Under each motor of a drone, a round housing holds the motor's speed controller. This part closes the housing from below. Datum: housing axis, x outward along the arm.

- Opening: 54 mm in diameter. Three lugs inside it, 2.5 mm up from the rim, have 1.7 mm holes at radius 23.5, at 0, 120 and 240 degrees.
- Controller: 22 mm along x, 38 across, 10 high, centred at x = 2.5. It has M2.5 threads at (2.5, ±14) and must shed its heat through its base.
- The controller should come out together with this part.
- Rain that enters from above must drain, and air must pass.
- 600 a year.

Cooling and draining both want a thin metal plate with openings, and a flat blank needs no tool. So it is laser-cut from 5052 sheet, 1.21 mm thick, then tumbled and anodised.

At 53.4 mm it has 0.3 mm of play all round in the opening, and it stays recessed behind the rim. Three 2.4 mm holes take tapping screws into the lugs. Two 2.9 mm holes hold the controller flat on the plate, which is then its heat sink and its carrier.

Six slots, each 3 mm wide, run across. Four lie beside the controller and give about 310 mm² of free opening. Of the two beneath it, the longer opens past its ends. Between these two a solid strip of 12.5 mm stays under the controller, along its screws. The slots' lengths follow the round edge and keep clear of the lug screws.

The part in CadQuery (millimetres):

```python
"""Vent cover. Also the heat sink of the speed controller."""

import math
import cadquery as cq

CLEAR = {2.5: 2.9, 3: 3.4, 4: 4.5, 5: 5.5}
COVER_T = 1.21
COVER_D = 53.4
COVER_SCREW_R = 23.5
COVER_SLOTS = [(-20.5, 18), (-15.5, 28), (-10.5, 30), (-5.5, 42), (10, 38), (15, 30)]  # place, length
ESC_X = 2.5
ESC_HOLES = [(ESC_X, y) for y in (-14, 14)]


def polar(r, angle):
    return (r * math.cos(math.radians(angle)), r * math.sin(math.radians(angle)))


COVER_HOLES = [polar(COVER_SCREW_R, a) for a in (0, 120, 240)]

cover = cq.Workplane("XY").circle(COVER_D / 2)
for x, length in COVER_SLOTS:
    cover = cover.moveTo(x, 0).slot2D(length, 3, 90)
cover = (
    cover.pushPoints(COVER_HOLES)
    .circle(1.2)
    .pushPoints(ESC_HOLES)
    .circle(CLEAR[2.5] / 2)
    .extrude(COVER_T)
)

result = cover
```
